A double-rod air cylinder has its rod in two halves that screw together and clamp the piston stack between them. This is the half with the socket.

Datum: the clamping face against the stack.

- Stud of the other half, entering from the datum: plain 10.47 mm to 6 mm deep, then M10 x 1 from 7.5 to 19.5 mm.
- Stack: its hole opens to 11.7 mm at the datum.
- Outer tip: 59.7 mm from the datum. With the rod in, 13 mm stands outside the body, of which the cover's boss hides 5.5.
- Cover bearing: 16.015 mm finished, with a metal scraper and rubber seals.
- Load: M8 screw, 13 mm of full thread.
- Joint tightened to 15 N·m with a 14 mm spanner; working force 603 N either way.
- Weld spatter and chips.

A metal scraper rubs this rod, so it is C45 steel, turned, ground to 15.92 mm and hard chromed. The 15 µm coat brings it to 15.95 mm, 0.065 mm under the bearing.

The socket starts with a 10.5 mm pilot, 8 mm deep, which centres the two halves on the plain shank as the thread draws them together. M10 x 1 follows down to 22 mm, in a hole drilled to 25, so the stud cannot bottom. The wall round the pilot is 2.7 mm.

Tightening gives about 15 / (0.2 × 0.010) = 7.5 kN. The face bears on the stack between 11.7 and 15.3 mm, 77 mm², so the pressure is about 98 MPa.

At the tip, the M8 hole is drilled 17 mm deep for 13 of full thread. Two flats, 14 mm across and 5.5 long, fit in the 7.5 mm that always stays outside the boss.

The model, in CadQuery:

```python
"""Rod A."""

import math
import cadquery as cq

STROKE = 30
OVERTRAVEL = 0.4  # the stroke is held to +1.0/0
TRAVEL = STROKE + OVERTRAVEL
BODY_LEN = 80
LEAD_ANGLE = 30
PISTON_DISC = 6.5
PISTON_PAD = 0.5
PISTON_SPIGOT = 2
SPACER_SPIGOT = 3.2
SPACER_DISC = 4.8
PISTON_LEN = PISTON_PAD + PISTON_DISC + PISTON_SPIGOT
SPACER_LEN = SPACER_DISC + SPACER_SPIGOT
STACK = PISTON_LEN + SPACER_LEN
EDGE = 0.3  # chamfer of turned edges
ROD_D, ROD_PLAY = 16, 0.08  # 16 e8 once it is chromed
ROD_GROUND = ROD_D - ROD_PLAY
ROD_OUT = 13  # stand-out of the rod that is in
STOP_DEPTH = (BODY_LEN - STACK - TRAVEL) / 2  # a cover's inner face below the body's end
ROD_LEN = ROD_OUT + STOP_DEPTH + TRAVEL
ROD_LEAD = 0.6
FLATS, FLAT_LEN = 14, 5.5  # for a 14 mm spanner
END_THREAD = 8
END_FULL_THREAD = 13
END_DRILL = 6.8
END_DRILL_DEPTH = 17
END_MOUTH = 8.6
END_DEPTH = END_FULL_THREAD + 2  # with the run-out that the tap's lead leaves
STUD_D = 10
PILOT_D = 10.5
PILOT_LEN = 6
SOCKET_PILOT, SOCKET_DEPTH, SOCKET_DRILL, SOCKET_DRILL_DEPTH = PILOT_LEN + 2, 22, 9, 25
DRILL_POINT = 140


def lead(radial):
    """Length of a seal's lead-in that is so deep."""
    return radial / math.tan(math.radians(LEAD_ANGLE))


def point_depth(d):
    return d / 2 / math.tan(math.radians(DRILL_POINT / 2))


def half_section(points):
    """A turned outline from (diameter, z) corners, to be revolved about z."""
    return cq.Workplane("XZ").polyline([(d / 2, z) for d, z in points]).close()


def rod_with_end(inner_end):
    """A rod from its outer end (z = 0), with the M8 hole and the flats; inner_end is its outline beyond the shoulder."""
    section = half_section([
        (0, END_DRILL_DEPTH + point_depth(END_DRILL)), (END_DRILL, END_DRILL_DEPTH), (END_DRILL, END_DEPTH), (END_THREAD, END_DEPTH),
        (END_THREAD, (END_MOUTH - END_THREAD) / 2), (END_MOUTH, 0), (ROD_GROUND - 2 * ROD_LEAD, 0), (ROD_GROUND, lead(ROD_LEAD)),
        (ROD_GROUND, ROD_LEN - EDGE), (ROD_GROUND - 2 * EDGE, ROD_LEN), *inner_end])
    flats = (
        cq.Workplane("XY")
        .pushPoints([((FLATS + ROD_D) / 2, 0), (-(FLATS + ROD_D) / 2, 0)])
        .box(ROD_D, ROD_D, FLAT_LEN, centered=(True, True, False))
    )
    return section.revolve(360, (0, 0, 0), (0, 1, 0)).cut(flats)


pilot, thread, bottom = ROD_LEN - SOCKET_PILOT, ROD_LEN - SOCKET_DEPTH, ROD_LEN - SOCKET_DRILL_DEPTH

result = rod_with_end([(PILOT_D + 2 * EDGE, ROD_LEN), (PILOT_D, ROD_LEN - EDGE), (PILOT_D, pilot), (STUD_D, pilot), (STUD_D, thread), (SOCKET_DRILL, thread),
                     (SOCKET_DRILL, bottom), (0, bottom - point_depth(SOCKET_DRILL))])
```
